- Stands behind the front of a sheet-metal cover, carries two pressure switches, and gives the cover's front its screw points.
- Datum: a point on the base plate; x to the right, y back, z up from the plate.
- The cover's front has its inner face at y = -153.8. The cover is 1.2 mm thick, its outside runs from x = -220 to 80 and 151 mm up, and its upper corners are rounded by 48 mm (left) and 30 mm (right). It is lifted off over the rack.
- M3 screws come through the front at (x, z) = (-207, 23), (0, 139), (0, 19), (72, 72) and (72, 16).
- Switches: 30 × 30 mm bodies at (-181, 59) and (-131, 59), held by clips made for a 2 mm panel.
- The base plate has M4 threads at x = -150 and 20, y = -133.
- Fingers press the switches' keys.
- 120 a year.

The clips ask for a 2 mm panel, so the whole rack is one sheet of 2 mm DC01, laser cut, bent once and zinc plated. An upright panel lies against the inside of the cover's front, and a foot 32 mm deep takes two M4 screws into the base plate.

The panel follows the cover's outline 3 mm inside its outer edge. With 1.2 mm of cover sheet that leaves 1.8 mm at the sides and top, so the cover drops over it without scraping. Reaching nearly to the cover's edges, it can hold all five screw points. Each is a 4.2 mm hole for a pressed-in M3 nut, as nobody can hold a loose nut there once the cover is on.

The switches sit in square windows of 30.2 mm. A further opening, 80 × 95 mm, lies in the panel's middle. Pressing a key at 59 mm height hardly bends a sheet 294 mm wide.

CAD program (CadQuery, mm):

```python
"""Switch rack."""

import cadquery as cq

CLEAR = {3: 3.4, 4: 4.5, 5: 5.5, 6: 6.6, 8: 9}
CLINCH_HOLE = {3: 4.2, 4: 5.4, 5: 6.4}
STAND_D = 310
BRACKET_T = 2
COVER_T = 1.2
COVER_X, COVER_H, COVER_R = (-220, 80), 151, (48, 30)
COVER_FRONT = -STAND_D / 2 + COVER_T
COVER_SCREWS = [(-207, 23), (0, 139), (0, 19), (72, 72), (72, 16)]
DISPLAYS_AT, DISPLAY = [(-181, 59), (-131, 59)], 30
RACK_FEET = [(x, -133) for x in (-150, 20)]

inset = 3
left, right, top = COVER_X[0] + inset, COVER_X[1] - inset, COVER_H - inset
inner = COVER_FRONT + BRACKET_T

# Sheet bent into an L, with an inside radius of its thickness
rack = (
    cq.Workplane("YZ", origin=(left, 0, 0))
    .polyline([
        (COVER_FRONT, top),
        (COVER_FRONT, 0),
        (COVER_FRONT + 32, 0),
        (COVER_FRONT + 32, BRACKET_T),
        (inner, BRACKET_T),
        (inner, top),
    ])
    .close()
    .extrude(right - left)
    .edges(cq.selectors.NearestToPointSelector(((left + right) / 2, inner, BRACKET_T)))
    .fillet(BRACKET_T)
    .edges("|X and <Y and <Z")
    .fillet(2 * BRACKET_T)
)

# Upper corners follow the cover
rack = (
    rack.edges("|Y and >Z and <X").fillet(COVER_R[0] - inset)
    .edges("|Y and >Z and >X").fillet(COVER_R[1] - inset)
)

# Switch opening
opening = (
    cq.Workplane("XY")
    .box(80, BRACKET_T, 95, centered=False)
    .edges("|Y")
    .fillet(8)
    .translate((-100, COVER_FRONT, 30))
)
rack = rack.cut(opening)

# Display windows and cover screws
front = cq.Plane.named("XZ", origin=(0, COVER_FRONT, 0))
rack = (
    rack.copyWorkplane(cq.Workplane(front))
    .pushPoints(DISPLAYS_AT)
    .rect(DISPLAY + 0.2, DISPLAY + 0.2)
    .cutBlind(-BRACKET_T)
    .copyWorkplane(cq.Workplane(front))
    .pushPoints(COVER_SCREWS)
    .circle(CLINCH_HOLE[3] / 2)
    .cutBlind(-BRACKET_T)
)

# Feet
rack = (
    rack.copyWorkplane(cq.Workplane("XY"))
    .pushPoints(RACK_FEET)
    .circle(CLEAR[4] / 2)
    .cutBlind(BRACKET_T)
)

result = rack
```
